Needed: 400 a year, to fix the foot of a hood's front wall to the deck of a robot carriage.

- The wall is 2 mm sheet, 818 mm between the hood's corners, standing on the deck.
- Its M6 clearance holes are 18 mm above the deck, at −370, 0 and 370 from the middle.
- The deck has M6 threads 18 mm behind the wall's inner face, at −150 and 150.
- The wall must come off from outside, with nobody holding a nut behind it.
- It carries only the hood's own weight and knocks. Indoors, dust and splashing.

Two faces at right angles and almost no load make this a length of rolled angle. I take 30 × 30 × 4 in S235, sawn to 780 mm, which stops short of both corners and leaves 20 mm beyond the outer screws.

One leg lies on the deck with two plain holes. The other backs the wall, and its three M6 threads must stay put when the wall is off. Threads tapped in 4 mm would have only four turns, so pressed-in clinch nuts carry them, in holes of 8.7 mm.

The deck screws sit between the nuts along the length, at least 150 mm from the nearest, so a key reaches each of them freely.

The model, in FreeCAD:

```python
"""Front angle. The length runs up z from one sawn end, so the wall's middle is at z = 390; the deck is at y = 0, the wall's inner face at x = 0."""

import FreeCAD as App
import Part
from FreeCAD import Vector

CLEAR = {3: 3.4, 4: 4.5, 5: 5.5, 6: 6.6, 8: 9, 10: 11, 12: 13.5, 16: 17.5, 20: 22, 24: 25}
CLINCH = {4: (5.4, 7.9, 2), 6: (8.7, 11, 4)}  # shank, body, height
FRONT_BOLTS, ANGLE_BOLT = (-370, 0, 370), 150

w, h, wall = 30, 30, 4
half = FRONT_BOLTS[-1] + 20
length = 2 * half

part = Part.makeBox(w, h, length).cut(Part.makeBox(w, h, length + 2, Vector(wall, wall, -1)))

holes = [Part.makeCylinder(CLEAR[6] / 2, wall + 2, Vector(18, -1, z), Vector(0, 1, 0)) for z in (half - ANGLE_BOLT, half + ANGLE_BOLT)]
holes += [Part.makeCylinder(CLINCH[6][0] / 2, wall + 2, Vector(-1, 18, half + z), Vector(1, 0, 0)) for z in FRONT_BOLTS]

result = part.cut(holes)
Part.show(result)
```
